Turning this part lowers a jack's load. It presses an 8 mm steel ball onto a 5 mm port that holds back oil at up to 67 MPa, and backing it off two turns lets the ball go. Measure outwards from the seated ball's crown. The steel base offers a 9 mm chamber round the ball, through which the oil returns; an M10 × 1 thread from 2.9 to 16.4 mm; a 13 mm smooth bore from there to 23.8 mm; and its outer face at 24.9 mm. No oil may leak out, shut or two turns open. The user turns the part with the end of a handle tube, 25.4 mm outside and 19.4 mm inside, which has two opposite notches 8 mm wide and 10 mm deep. Grit and coolant reach the outer end. Yearly need: 3,000.

At 67 MPa the 5 mm port pushes the ball out with 1.3 kN. The fine thread carries that easily and, at a lead angle of about 2°, doesn't unwind by itself.

I turn the screw from C45, because its tip can be hardened against the ball while the rest stays tough. The tip is 6 mm across and 4.5 mm long, which leaves 1.5 mm all round in the chamber for returning oil.

Behind 11 mm of thread and a run-out groove comes a 12.92 mm collar with an O-ring groove at 19 to 21 mm. Two turns out, the groove is at 21 to 23 mm, still inside the smooth bore. The collar's shoulder starts at 17.5 mm, 1.1 mm short of the bore's floor, so the tip always lands first.

The 10 mm head goes inside the handle tube. A 3 × 24 mm hardened dowel pressed across it, 8.6 mm outside the base's face, fits the notches.

CAD program (CadQuery, mm):

```python
"""Release screw."""

import cadquery as cq

EDGE = 0.5  # usual chamfer
RELIEF_W, RELIEF_DEPTH = 2, 0.75  # run-out groove
PIN_TIGHT = 0.03  # holes of pressed pins are reamed so much under size
RUNNING = 0.08
SEAL_BORE = 13
RELEASE_GROOVE = (10.6, 19, 21)
RELEASE_M = 10
RELEASE_TIP, RELEASE_THREAD = (6, 4.5), 11
RELEASE_COLLAR, RELEASE_HEAD, RELEASE_EDGE = 9, (10, 16), 1.2
CROSS_PIN, CROSS_PIN_AT = (3, 24), 9  # ISO 8734, from the screw's end
RELEASE_NECK = RELEASE_TIP[1] + RELEASE_THREAD + RELIEF_W
RELEASE_L = RELEASE_NECK + RELEASE_COLLAR + RELEASE_HEAD[1]

tip_d, tip_l = RELEASE_TIP
collar, head = SEAL_BORE - RUNNING, RELEASE_NECK + RELEASE_COLLAR
groove_d, groove_start, groove_end = RELEASE_GROOVE
tip_r, thread_r, collar_r, head_r = tip_d / 2, RELEASE_M / 2, collar / 2, RELEASE_HEAD[0] / 2
relief_r = thread_r - RELIEF_DEPTH

# half section, radius and height
profile = [
    (0, 0),
    (tip_r - EDGE, 0),
    (tip_r, EDGE),
    (tip_r, tip_l),
    (thread_r - RELIEF_DEPTH, tip_l),
    (thread_r, tip_l + RELIEF_DEPTH),
    (thread_r, tip_l + RELEASE_THREAD),
    (relief_r, tip_l + RELEASE_THREAD),
    (relief_r, RELEASE_NECK),
    (collar_r - EDGE, RELEASE_NECK),
    (collar_r, RELEASE_NECK + EDGE),
    (collar_r, groove_start),
    (groove_d / 2, groove_start),
    (groove_d / 2, groove_end),
    (collar_r, groove_end),
    (collar_r, head - EDGE),
    (collar_r - EDGE, head),
    (head_r, head),
    (head_r, RELEASE_L - RELEASE_EDGE),
    (head_r - RELEASE_EDGE, RELEASE_L),
    (0, RELEASE_L),
]
screw = cq.Workplane("XZ").polyline(profile).close().revolve(360, (0, 0, 0), (0, 1, 0))

cross_hole = (
    cq.Workplane("XZ", origin=(0, 0, RELEASE_L - CROSS_PIN_AT))
    .circle((CROSS_PIN[0] - PIN_TIGHT) / 2)
    .extrude(RELEASE_HEAD[0], both=True)
)

result = screw.cut(cross_hole)
```
